A pair of taper roller bearings holds the lower end of a ball screw, and their outer rings need clamping in the housing. Your part does the clamping, 72 times a year.

Datum is the upper face of the outer rings, which are 90 across and stand 1 mm out of their seat. Above them the housing has a thread M96 × 2, full from 3 to 15.5 mm. At 15.5 mm is the housing's floor, on which a rubber-like stop sleeve rests, 80 inside and 99.5 outside. The ball nut, 75 across, comes within 1 mm of that floor, so nothing may stand above it.

The screw turns inside with a collar of 54. In service the screw pulls upward with 19 kN. If a leg runs into its lower end, the pull reaches 110 kN while the sleeve presses down on your part. Grease all round. It is tightened from above, down a deep bore.

Screws and a flange would need height and width that aren't there, so the part is a threaded ring, M96 × 2, turned from C45 tube.

It is 15.5 high and ends flush with the floor. That gives the sleeve a level seat and keeps clear of the nut. About 10.5 mm of full thread carries the load. Even if the thread took all 110 kN with no help from the sleeve, its shear would be about 70 MPa, counting half the cylinder at 94 mm.

A nose of 88, 2 mm high, presses on the outer rings and keeps the thread off the seat's edge. The bore of 70 leaves 8 mm round the turning collar.

Two blind holes of 6, 7 deep, take a pin spanner from above. They stay blind so that the clamping face is whole. Black oxide protects it, and threadlocker keeps it from working loose.

The part in OpenSCAD (millimetres):

```openscad
// Bearing retainer.

$fn = 96;

function ring(radius, angles) = [for (a = angles) [radius * cos(a), radius * sin(a)]];

DRILL_POINT = 0.3;
BEARING = [40, 90, 25.25];
RETAINER_D = 96;
RETAINER_BORE = 70;
RETAINER_H = 15.5;
SPANNER_HOLES = ring(41, [0, 180]);
SPANNER_D = 6;
SPANNER_DEPTH = 7;

EDGE = 0.5;      // chamfer of the bore and the nose
RIM_EDGE = 1.5;  // chamfer of the rim
NOSE_H = 2;
eps = 0.01;

// Blind holes that end in the drill's point.
module pin_holes(points, d, z, depth) {
    for (p = points)
        translate([p[0], p[1], z])
            rotate_extrude()
                polygon([
                    [0, -depth - DRILL_POINT * d],
                    [d / 2, -depth],
                    [d / 2, eps],
                    [0, eps]
                ]);
}

// The section of the retainer, as [radius, z].
module half_section() {
    bore = RETAINER_BORE / 2;
    nose = BEARING[1] / 2 - 1;
    rim = RETAINER_D / 2;

    polygon([
        [bore + EDGE, 0],
        [nose - EDGE, 0],
        [nose, EDGE],
        [nose, NOSE_H],
        [rim - RIM_EDGE, NOSE_H],
        [rim, NOSE_H + RIM_EDGE],
        [rim, RETAINER_H - RIM_EDGE],
        [rim - RIM_EDGE, RETAINER_H],
        [bore + EDGE, RETAINER_H],
        [bore, RETAINER_H - EDGE],
        [bore, EDGE]
    ]);
}

difference() {
    rotate_extrude($fn = 192) half_section();
    pin_holes(SPANNER_HOLES, SPANNER_D, RETAINER_H, SPANNER_DEPTH);
}
```
